A valve diaphragm of PTFE holds back 6 bar with an arched web 0.7 mm thick, and needs a support on its dry side that takes half the pull, yet follows a 4 mm lift for no more than about 60 N. Taking the diaphragm's dry rim face as datum, its arch has a 5.7 mm outside radius centred 1 mm below on a 29 mm circle, with feet blended at 1.5 mm; a clamp presses at 1 mm height out to 50 mm diameter, the stem's foot at 2 mm with a 6 mm stud through the middle, and the roof over the web lies at 7.6 mm. Acid that seeps through the diaphragm must escape rather than gather between the two, and with eight valves in each box 320 are needed a year.

The support has to be strong in tension but soft in bending, so it is a second ply rather than a thicker web. At 0.7 mm it matches the diaphragm and shares the load: 0.6 MPa × 5.7 mm / 1.4 mm = 2.4 MPa in both. PTFE resists the acid and slides on the first ply as they bend.

Its hollow side copies the diaphragm's arch. The 1 mm rim, 49.8 mm in diameter, and the 2 mm hub fill the gaps under clamp and stem, so both ends of the web are held. A 6.2 mm hole passes the stud.

A 1.5 mm hole through the crest lets seepage out. The diaphragm spans it easily: 0.6 × 1.5 / (4 × 0.7) = 0.3 MPa of shear round its edge.

It is milled from block, dry side first. The web then lies in a nest while the hollow side is cut, as it would give way under the cutter.

The model, in CadQuery:

```python
"""Backer. A second ply on the diaphragm's dry side: it takes half the tension, and slides on the first as they bend."""

import math

import cadquery as cq

RIM_Z = 26  # dry side of the diaphragm's rim
SEAT_D = 19
WEB_T, WEB_R, WEB_Z, WEB_FOOT_R = 0.7, 5, 25, 1.5  # the web arches from plug to rim; with its backer, as thick again, it carries 6 bar at under 3 MPa
WEB_D, BACKER_R = SEAT_D + 2 * WEB_R, WEB_R + 2 * WEB_T  # its crest, and the dry side of the backer
BACKER_D, BACKER_RIM_Z, HUB_Z = 49.8, 27, 28  # the backer's rim is clamped with the diaphragm's, and its hub between plug and stem
BACKER_HOLE, BACKER_VENT = 6.2, 1.5  # for the stud, and for what comes through the diaphragm


def web_arch(r, hub_z, rim_z):
    """All that lies between the web's feet and an arch of radius r, which is blended into a hub and a rim of those heights."""

    def foot(z):
        """How far from the crest the blend meets the flat at z, and how far out and how high it meets the arch."""
        rise = z + WEB_FOOT_R - WEB_Z
        reach = math.sqrt((r + WEB_FOOT_R) ** 2 - rise**2)
        k = r / (r + WEB_FOOT_R)
        return reach, k * reach, WEB_Z + k * rise

    hub_reach, hub_x, hub_top = foot(hub_z)
    rim_reach, rim_x, rim_top = foot(rim_z)
    return (
        cq.Workplane("XZ")
        .moveTo(0, WEB_Z)
        .lineTo(0, hub_z)
        .lineTo(WEB_D / 2 - hub_reach, hub_z)
        .tangentArcPoint((WEB_D / 2 - hub_x, hub_top), relative=False)
        .threePointArc((WEB_D / 2, WEB_Z + r), (WEB_D / 2 + rim_x, rim_top))
        .tangentArcPoint((WEB_D / 2 + rim_reach, rim_z), relative=False)
        .lineTo(BACKER_D / 2, rim_z)
        .lineTo(BACKER_D / 2, WEB_Z)
        .close()
        .revolve(360, (0, 0, 0), (0, 1, 0))
    )


holes = (
    cq.Workplane("XY")
    .circle(BACKER_HOLE / 2)
    .moveTo(0, -WEB_D / 2)
    .circle(BACKER_VENT / 2)
    .extrude(WEB_Z + BACKER_R + 1)
)

backer = (
    web_arch(BACKER_R, HUB_Z, BACKER_RIM_Z)
    .cut(web_arch(WEB_R + WEB_T, RIM_Z, RIM_Z))
    .cut(holes)
)

result = backer
```
